- Needed: 30,000 a year, one for the lit top of a children's cube.
- Job: turn 49 small lights into 49 separate soft squares, each with a brighter middle.
- Datum: top of the light grid's webs, centre of the top. Sizes in mm.
- Light grid below: 7 x 7 cells at 6.7 pitch, webs 1.05 wide. The lights' board lies 4.9 down.
- Clear cap above: its flat inner roof is at +1.4. Its inner walls are 49.0 apart there, with corners of about 6 and a round of 0.4 under the roof.
- Load: 50 N from a fingertip on the cap, to be passed on to the webs.
- It is shut in between the two and must not rattle sideways by more than a few tenths.

A plain opal sheet would light up, but neighbouring squares would run together. I give each light its own field on the upper face, 5.9 mm square and sunk 0.2 mm. The 0.8 mm ribs left between the fields touch the cap and stand right over the webs, so a fingertip's 50 N goes straight down through them.

In the middle of each field is a dish, 2.6 mm across and 0.25 mm deep. The plate is 0.95 mm thick there instead of 1.2, so more light comes through and the middle looks brighter.

This relief calls for injection moulding. The material is opal polycarbonate, 1.4 mm thick to fill the gap. The plate is 48.7 mm square, with under 0.2 mm of play a side, and a 0.3 mm chamfer clears the round under the cap's roof. The rear edge stands 0.4 mm further back for the stub of the gate; the corners still locate the plate.

CAD program (FreeCAD, mm):

```python
"""Diffuser."""

import math

import FreeCAD as App
import Part
from FreeCAD import Vector

DRAFT = 1
RIB = 1.2
GATE_ROOM = 0.4  # more room where the stub of a gate faces another piece
CAP = 52
CAP_CORNER = 7.5
LED_COUNT = 7
LED_PITCH = 6.7
GRID = 48.2
GRID_CORNER = 5.6
DIFFUSER = 48.7
DIFFUSER_T = 1.4
PIXEL = (5.9, 0.9, 0.2)  # the square field over each light, between ribs: side, corner and depth
SPOT = (2.6, 0.25)  # the dish in its middle, where the diffuser is thinnest and brightest
LIGHTS = [((column - LED_COUNT // 2) * LED_PITCH, (row - LED_COUNT // 2) * LED_PITCH) for row in range(LED_COUNT) for column in range(LED_COUNT)]


def rounded_square(side, corner, z):
    """The outline of a square with round corners, centred on the Z axis at height z."""
    half = side / 2
    straight = half - corner
    middle = straight + corner * math.sqrt(0.5)
    edges = []
    for ux, uy in ((1, 0), (0, 1), (-1, 0), (0, -1)):
        a, b, c, d = [
            Vector(x * ux - y * uy, x * uy + y * ux, z)
            for x, y in ((half, -straight), (half, straight), (middle, middle), (straight, half))
        ]
        edges += [Part.LineSegment(a, b).toShape(), Part.Arc(b, c, d).toShape()]
    return Part.Wire(edges)


def make_diffuser():
    """An opal plate, shut in between the cap and the light grid. It touches the cap with the ribs between its fields."""
    (side, corner, sunk), (across, deep) = PIXEL, SPOT
    ball = across**2 / (8 * deep) + deep / 2
    slope = math.tan(math.radians(DRAFT))
    inset = DIFFUSER_T * slope
    radius = CAP_CORNER - (CAP - DIFFUSER) / 2
    plate = Part.makeLoft([
        rounded_square(DIFFUSER, radius, 0),
        rounded_square(DIFFUSER - 2 * inset, radius - inset, DIFFUSER_T),
    ], True, True)

    # The rear edge stands back from the cap's wall, for the stub of the gate; the corners locate the plate
    rear = DIFFUSER / 2 - GATE_ROOM
    low, high = -1, DIFFUSER_T + 1
    behind = Part.Face(Part.makePolygon([
        Vector(-DIFFUSER, rear - low * slope, low),
        Vector(-DIFFUSER, DIFFUSER, low),
        Vector(-DIFFUSER, DIFFUSER, high),
        Vector(-DIFFUSER, rear - high * slope, high),
        Vector(-DIFFUSER, rear - low * slope, low),
    ])).extrude(Vector(2 * DIFFUSER, 0, 0))
    plate = plate.cut(behind)
    plate = plate.makeChamfer(0.3, [e for e in plate.Edges if e.CenterOfMass.z > DIFFUSER_T - 0.01])

    floor = DIFFUSER_T - sunk
    field = Part.Face(rounded_square(side, corner, floor)).extrude(Vector(0, 0, sunk + 1))
    inside = Part.Face(rounded_square(GRID - RIB, GRID_CORNER - RIB / 2, floor - 1)).extrude(Vector(0, 0, sunk + 3))
    plate = plate.cut([field.translated(Vector(x, y, 0)).common(inside) for x, y in LIGHTS])

    # Only the lowest part of each ball, so that neighbours stay apart
    plate = plate.cut([
        Part.makeSphere(ball, Vector(x, y, floor - deep + ball), Vector(0, 0, 1), -90, -45, 360)
        for x, y in LIGHTS
    ])
    return plate


result = make_diffuser()
Part.show(result)
```
